This piece joins a ball nut to the carriage of a linear slide. One design serves three slides per machine, so 600 a year.

Take the screw's axis as datum, and measure along it from the bearing face of the nut's flange. The nut has a 28 mm body, up to 47 mm long, and a flange with four 5.5 mm holes on a 38 mm circle at 45°. The carriage's flat underside lies 22 mm above the axis, inside a channel 52 mm wide. Four M5 screws come down through the carriage at 21 and 38 mm from the flange face, 19 mm each side of the axis. The slide's floor is 26 mm below the axis.

The worst push along the screw is 4,200 N, either way. The slide is covered and lightly greased.

A plain block does this, with M6 top screws in place of the M5 given: 6061, 50 mm wide, 44 mm high and 46 mm long. It clears the channel by 1 mm a side and the floor by 4 mm. The 28 mm bore runs right through and locates the nut, whose flange screws into four M5 threads 14 mm deep.

The push acts 22 mm below the carriage, so it also tips the block with 4,200 × 0.022 = 92 N m. Pivoting on the block's far edge, the pair of top screws nearer the flange sees about 1.7 kN each, well under an M6's preload. The 15 mm deep holes leave room for full threads, and at least 3 mm of metal between them and the block's sides and bore.

Sliding is the tighter case, and sets the size of the top screws. Four M5 screws at 7 kN and a friction of 0.15 hold 4.2 kN, which only just equals the peak. That leaves no reserve: a torque wrench can leave the preload a fifth low, and the block then slips at 3.4 kN. The four top threads are therefore M6, in the places given. At 10 kN each, M6 screws hold 6 kN, and still 4.8 kN with a fifth lost. They don't pass the carriage's holes for M5, so its designer is asked to open these to 6.6 mm, with counterbores 11 mm wide and 6.5 mm deep. The faces must be wiped free of grease, the tightening torque controlled, and the joint tested at peak force.

Milling and boring from bar suits so simple a shape. It is anodised.

The model, in build123d:

```python
"""Nut block. The screw's axis is z, the nut's flange bears on z = 0, and the carriage lies above, toward +y."""

import math
from build123d import *

UP = (0, 0, 1)
FRONT = (0, -1, 0)
CUT = Mode.SUBTRACT
NUT_BLOCK = (46, 50, 44)
NUT_D = 28
NUT_PCD = 38
NUT_BLOCK_HOLES = [(x, y) for x in (21, 38) for y in (-19, 19)]


def facing(point, way):
    """A place at the point whose z axis lies along the way."""
    return Location(Plane(point, z_dir=way))


def rods(d, points, way, length, mode=Mode.ADD):
    with Locations(*[facing(p, way) for p in points]):
        Cylinder(d / 2, length, align=(Align.CENTER, Align.CENTER, Align.MIN), mode=mode)


def holes(d, points, way, depth):
    rods(d, points, way, depth, CUT)


def outline(corners):
    """A sketch through corners (x, y), or (x, y, radius) where they are rounded."""
    with BuildSketch(mode=Mode.PRIVATE) as sketch:
        Polygon(*[c[:2] for c in corners], align=None)
        for x, y, radius in [c for c in corners if len(c) == 3]:
            fillet(sketch.vertices().sort_by_distance((x, y, 0))[0], radius)
    return sketch.sketch


def rectangle(w, h, radius=0, at=(0, 0)):
    return [(at[0] + x * w / 2, at[1] + y * h / 2, radius)[:3 if radius else 2] for x, y in ((-1, -1), (1, -1), (1, 1), (-1, 1))]


def prism(corners, plane, thickness, mode=Mode.ADD):
    extrude(plane * outline(corners), thickness, dir=plane.z_dir, mode=mode)


def circle_of(count, d, first=0):
    return [(d / 2 * math.cos(a), d / 2 * math.sin(a)) for a in (math.radians(first + 360 * k / count) for k in range(count))]


def on_z(z, points):
    return [(x, y, z) for x, y in points]


NUT_HOLES = circle_of(4, NUT_PCD, 45)

length, width, height = NUT_BLOCK
with BuildPart() as block:
    prism(rectangle(width, height, 2), Plane.XY, length)
    holes(NUT_D, [(0, 0, 0)], UP, length)
    holes(5, on_z(0, NUT_HOLES), UP, 14)
    holes(6, [(y, height / 2, x) for x, y in NUT_BLOCK_HOLES], FRONT, 15)  # M6, as four M5 have no reserve against sliding

result = block.part
```
